- 5,000 a year, for a stepper motor with brake and encoder. This part closes the stator's rear end and carries everything behind it.
- Datum: the stator's rear face and the shaft's axis; depths run rearward, y is up.
- Stator bore 47.14 mm, air gap 0.07 mm.
- Four M4 clamp screws from the front, on a 91 mm circle at 57.7 degrees; tips at 16.5 mm.
- Bearing 42 x 12 mm, rear face at 18.5 mm, held both ways with a 1 mm shim. Loads: 88 N across, 156 N rearward.
- Brake: face at 28 mm, pilot 38 mm, four M3 screws on a 48 mm circle on the diagonals. A cup over it takes four M3 on a 68 mm circle.
- Rear housing: gasket face at 26 mm, a 79 mm bore whose floor stops at 28 mm, four M4 on an 83.6 mm circle at 31 degrees.
- D-sub plug on top at 17 mm: flange 39.1 x 12.5 mm, M3 posts 33.3 mm apart.
- Its ten leads go out rearward; two plugs come back in, at x = 32.3, y = -2 mm and at x = -32.3, y = 2 mm.

Stator, bearing and brake must share an axis, so the 47.13 mm spigot, the 42.01 mm bearing seat and the 38.02 mm brake recess are turned on one bell. The recess is bored through from the bearing's seat. The step between the two bores is the bearing's rear shoulder, and a groove 44.5 mm across takes a circlip in front of the shim.

The many bosses and windows suit a die casting in A380. With their draft, the walls grow from 3.3 mm at the stator to 4.3 mm at the floor. The floor is 4.5 mm under the pad and 2.5 mm in the corners outside it, with four diagonal ribs that join the M3 bosses to the bearing boss. Three windows in the floor, one at the top and one on each side, pass leads and plugs.

A turned pad, 78.94 mm across and 2 mm high, centres the housing, stops it and carries the brake. The clamp screws' thread starts 8.5 mm deep, which gives 8 mm of engagement, twice the screw's diameter. Under the D-sub's posts the wall is thickened to about 5.5 mm for their threads.

The model, in CadQuery:

```python
"""Rear bell.

z = 0 lies on the stator's rear face, and z runs rearward. REAR_AT, REAR_BEARING_AT, BORE_CLIP_AT and DSUB_AT
count from the motor's mounting face, 47.5 mm in front of it.
"""

import math
import cadquery as cq

SIDE = 85.85
RELIEF, RELIEF_R, EDGE_R = 28.6, 6.5, 4  # the corners are relieved for the mounting bolts
FRONT_L, REAR_L = 16.5, 26  # lengths of the two bells
TIE_R, TIE_ANGLE = 45.5, 57.7
STOCK, LEAD_IN = 0.6, 0.3  # machining stock and lead-in chamfers
OUT_DRAFT = 0.5  # draft on the bells' sides
IN_DRAFT, CAST_R = 2, 1  # inside draft and root radius
BELL_WALL, ROOM_R, TIE_BOSS_R, RIB_W = 3.5, 2.5, 4.4, 2.6
REAR_FLOOR, REAR_RIB_TOP, REAR_BOSS_TOP = 23.5, 17, 13.5
SPIGOT_L, SPIGOT_RELIEF = 1.5, 0.5  # each bearing boss centres in the stator bore
PAD_D, PAD_H = 78.94, 2  # centres the rear housing and carries the brake
M4_CLEAR = 4.5
M3_CORE = 2.5
M4_CORE = 3.3
DRILL_POINT = 140
M3_THREAD, M3_DRILLED = 6.5, 8.5  # blind holes in the pad
TIE_CLEAR, TIE_THREAD = 8.5, 17.8  # depths in the rear bell's tie holes
SMALL_BOSS_R, HOUSING_BOSS_R = 3.2, 4.3
SHEET_T, STATOR_SHEETS = 0.5, 62
ROTOR_D = 47
AIR_GAP = 0.07
STACK_L = STATOR_SHEETS * SHEET_T
BORE_D = ROTOR_D + 2 * AIR_GAP
SPIGOT_D = BORE_D - 0.01
REAR_AT = FRONT_L + STACK_L
PHASE_AT = (32.3, -2)
PHASE_TURNS = (0, 180)
WAY_W, WAY_R, WAY_CORNER_R, LEAD_WAY_L, PLUG_WAY_L = 7.6, 33.5, 2.5, 22.5, 13.5
BEARING_D = 42
BEARING_W = 12
SEAT_D = BEARING_D + 0.01
REAR_BEARING_AT = 54
BEARING_SHIM_T = 1
BORE_CLIP_T = 1.75
BORE_GROOVE_D = 44.5
BORE_GROOVE_W = 1.85
BORE_CLIP_AT = REAR_BEARING_AT - BEARING_SHIM_T - BORE_CLIP_T
REAR_SEAT = REAR_BEARING_AT + BEARING_W - REAR_AT
BRAKE_PILOT_D = 38
BRAKE_RECESS_D = BRAKE_PILOT_D + 0.02  # bored through from the bearing's seat
BRAKE_SCREW_R = 24
DIAGONAL = 45  # the screws of the brake and of the cup over it lie on the diagonals
EAR_R = 34
HOUSING_SCREW_R = 41.8
HOUSING_SCREW_ANGLE = 31
DSUB_AT = 64.5
DSUB_POSTS = 33.3
DSUB_SEAT, DSUB_SEAT_Y, WINDOW, WINDOW_R = (41, 14.4), 42.5, (26, 9.2), 2.5
JACK_PAD_Y, JACK_PAD_W = 36.8, 9  # thick wall under the jack posts


def polar(radius, angle):
    return radius * math.cos(math.radians(angle)), radius * math.sin(math.radians(angle))


def four(radius, angle):
    return [polar(radius, angle + 90 * k) for k in range(4)]


def turned(point, angle):
    (x, y), (c, s) = point, polar(1, angle)
    return x * c - y * s, x * s + y * c


def tan(angle):
    return math.tan(math.radians(angle))


TIES = four(TIE_R, TIE_ANGLE)
HOUSING_SCREWS = four(HOUSING_SCREW_R, HOUSING_SCREW_ANGLE)
BRAKE_SCREWS, EARS = four(BRAKE_SCREW_R, DIAGONAL), four(EAR_R, DIAGONAL)


def revolved(*points):
    """A section revolved about z, from (radius, z) or (radius, z, fillet)."""
    outline = cq.Wire.makePolygon([cq.Vector(p[0], 0, p[1]) for p in points], close=True)
    section = cq.Face.makeFromWires(outline)
    for x, z, radius in (p for p in points if len(p) > 2):
        corner = min(section.Vertices(), key=lambda v: math.dist(v.toTuple(), (x, 0, z)))
        section = section.fillet2D(radius, [corner])
    return cq.Workplane("XZ").add(section.outerWire()).toPending().revolve(360, (0, 0, 0), (0, 1, 0))


def rounded_rects(width, height, radius, *centres):
    return cq.Sketch().push(centres).rect(width, height).reset().vertices().fillet(radius)


def relieved(inset=0.0, edge_r=None):
    """The body's section, a square with relieved corners, set in by inset."""
    a, b = SIDE / 2 - inset, RELIEF - inset
    corners = [turned(p, 90 * k) for k in range(4) for p in ((a, -b), (a, b), (b, b))]
    face = cq.Face.makeFromWires(cq.Wire.makePolygon([cq.Vector(x, y, 0) for x, y in corners], close=True))
    face = face.fillet2D(RELIEF_R + inset, sorted(face.Vertices(), key=lambda v: v.Center().Length)[:4])
    return face.fillet2D(edge_r or EDGE_R - inset, sorted(face.Vertices(), key=lambda v: v.Center().Length)[-8:])


def room(wall, corner_r, boss_r):
    """The room inside a wall of the body's section, with a tie screw's boss blended into every second corner."""
    z_dir = cq.Vector(0, 0, 1)
    boss = cq.Face.makeFromWires(cq.Wire.makeCircle(boss_r, cq.Vector(TIE_R, 0, 0), z_dir))
    bosses = [boss.moved(cq.Location((0, 0, 0), (0, 0, 1), TIE_ANGLE + 90 * k)) for k in range(4)]
    face = relieved(wall, corner_r).cut(*bosses).Faces()[0]
    ends = [v for v in face.Vertices() if any(abs(math.dist(v.toTuple()[:2], tie) - boss_r) < 1e-4 for tie in TIES)]
    return face.fillet2D(2 * CAST_R, ends)


def drafted(face, start, end, angle):
    """A section drawn from z = start to z = end, with its sides leaning in by angle."""
    outline = face.outerWire().moved(cq.Location((0, 0, start)))
    return cq.Workplane(origin=(0, 0, start)).add(outline).toPending().extrude(end - start, taper=angle)


def blended(body, parts, radius):
    """The body with parts added, and fillets where their faces run into it."""
    old = cq.Compound.makeCompound(body.edges().vals() + parts.edges().vals())
    return (
        body.union(parts)
        .edges()
        .filter(lambda e: cq.Vertex.makeVertex(*e.positionAt(0.5).toTuple()).distance(old) > 1e-3)
        .fillet(radius)
    )


def rear_bell_casting():
    back, tip = REAR_L + STOCK, -SPIGOT_L - STOCK
    boss_r = SPIGOT_D / 2 + STOCK
    root_r = boss_r + (REAR_FLOOR - tip) * tan(IN_DRAFT)
    floor = cq.Workplane(origin=(0, 0, REAR_FLOOR))

    casting = drafted(relieved(), back, -STOCK, OUT_DRAFT)
    casting = casting.union(cq.Workplane(origin=(0, 0, back)).circle(PAD_D / 2 + STOCK).extrude(PAD_H))
    core = drafted(room(BELL_WALL, ROOM_R, TIE_BOSS_R), -STOCK, REAR_FLOOR, IN_DRAFT)
    casting = casting.cut(core.faces(">Z").edges().fillet(CAST_R))
    casting = casting.union(
        revolved((0, tip), (boss_r, tip), (root_r, REAR_FLOOR, CAST_R), (root_r + 2, REAR_FLOOR), (root_r + 2, REAR_L), (0, REAR_L))
    )

    # ribs with the bosses of brake and cup, pads under the jack posts, bosses of the housing's screws
    rib_start, rib_end = SEAT_D / 2, SIDE / 2 - 1
    rib_h = REAR_RIB_TOP - REAR_FLOOR
    ribs = (
        cq.Workplane(origin=(0, 0, REAR_FLOOR))
        .polarArray((rib_start + rib_end) / 2, DIAGONAL, 360, 4)
        .rect(rib_end - rib_start, RIB_W + 0.6)
        .extrude(rib_h, taper=1.5 * IN_DRAFT)
    )
    for radius in (BRAKE_SCREW_R, EAR_R):
        ribs = ribs.union(
            cq.Workplane(origin=(0, 0, REAR_FLOOR))
            .polarArray(radius, DIAGONAL, 360, 4)
            .circle(SMALL_BOSS_R + 0.3)
            .extrude(rib_h, taper=1.5 * IN_DRAFT)
        )
    casting = blended(casting, ribs, CAST_R / 2)

    pad_y = JACK_PAD_Y + 5 / 2
    jack_pads = rounded_rects(JACK_PAD_W, 5, 1.5, (-DSUB_POSTS / 2, pad_y), (DSUB_POSTS / 2, pad_y))
    casting = blended(
        casting,
        floor.placeSketch(jack_pads).extrude(REAR_BOSS_TOP - 1 - REAR_FLOOR, taper=IN_DRAFT),
        CAST_R / 2,
    )

    casting = casting.union(
        cq.Workplane(origin=(0, 0, REAR_FLOOR))
        .polarArray(HOUSING_SCREW_R + 0.5, HOUSING_SCREW_ANGLE, 360, 4)
        .slot2D(1 + 2 * HOUSING_BOSS_R, 2 * HOUSING_BOSS_R)
        .extrude(REAR_BOSS_TOP - REAR_FLOOR, taper=IN_DRAFT)
    )

    # the way of the D-sub's leads through the floor, and those of the two phase plugs
    lead_way = rounded_rects(LEAD_WAY_L, WAY_W, WAY_CORNER_R, (0, WAY_R))
    plug_ways = rounded_rects(WAY_W, PLUG_WAY_L, WAY_CORNER_R, *[turned((WAY_R, PHASE_AT[1]), turn) for turn in PHASE_TURNS])
    for way in (lead_way, plug_ways):
        casting = casting.cut(
            cq.Workplane(origin=(0, 0, REAR_FLOOR))
            .placeSketch(way)
            .extrude(back + PAD_H - REAR_FLOOR, taper=-2 * IN_DRAFT)
        )
    return casting


top, pad, recess = REAR_L + PAD_H, PAD_D / 2, BRAKE_RECESS_D / 2
bell = rear_bell_casting()

# open side: face, spigot and bearing seat
tip, far = -SPIGOT_L, -SPIGOT_L - 2 * STOCK
spigot, bore = SPIGOT_D / 2, SEAT_D / 2
bell = bell.cut(
    revolved((spigot - LEAD_IN, tip), (spigot, tip + LEAD_IN), (spigot, SPIGOT_RELIEF), (spigot + 2, SPIGOT_RELIEF),
             (spigot + 2, 0), (SIDE, 0), (SIDE, far), (0, far), (0, REAR_SEAT), (bore, REAR_SEAT, 0.4),
             (bore, tip + 2 * LEAD_IN), (bore + 2 * LEAD_IN, tip))
)
bell = bell.cut(cq.Workplane(origin=(0, 0, BORE_CLIP_AT - REAR_AT)).circle(BORE_GROOVE_D / 2).extrude(BORE_GROOVE_W))

# gasket face, pad and the brake's centring recess
bell = bell.cut(
    revolved((0, REAR_SEAT), (recess, REAR_SEAT), (recess, top - LEAD_IN), (recess + LEAD_IN, top), (pad - LEAD_IN, top),
             (pad, top - LEAD_IN), (pad, REAR_L), (SIDE, REAR_L), (SIDE, top + 2 * STOCK), (0, top + 2 * STOCK))
)

for diameter, depth in ((M4_CLEAR, TIE_CLEAR), (4, TIE_THREAD), (M4_CORE, REAR_L)):
    bell = bell.cut(cq.Workplane().pushPoints(TIES).circle(diameter / 2).extrude(depth))

# blind tapped holes, with the drill's point
drilled = revolved((0, 0), (1.5, 0), (1.5, -M3_THREAD), (M3_CORE / 2, -M3_THREAD), (M3_CORE / 2, -M3_DRILLED),
                   (0, -M3_DRILLED - M3_CORE / 2 / tan(DRILL_POINT / 2)))
for x, y in BRAKE_SCREWS + EARS:
    bell = bell.cut(drilled.translate((x, y, top)))

bell = bell.cut(cq.Workplane(origin=(0, 0, REAR_BOSS_TOP - 1)).pushPoints(HOUSING_SCREWS).circle(2).extrude(REAR_L))

# seat, window and jack post threads of the D-sub
seat = cq.Plane(origin=(0, DSUB_SEAT_Y, DSUB_AT - REAR_AT), xDir=(1, 0, 0), normal=(0, 1, 0))
window_depth = JACK_PAD_Y - DSUB_SEAT_Y - 0.5
bell = bell.cut(cq.Workplane(seat).placeSketch(rounded_rects(*DSUB_SEAT, WINDOW_R, (0, 0))).extrude(1))
bell = bell.cut(cq.Workplane(seat).placeSketch(rounded_rects(*WINDOW, WINDOW_R, (0, 0))).extrude(window_depth))
bell = bell.cut(
    cq.Workplane(seat).pushPoints([(-DSUB_POSTS / 2, 0), (DSUB_POSTS / 2, 0)]).circle(1.5).extrude(window_depth)
)

result = bell
```
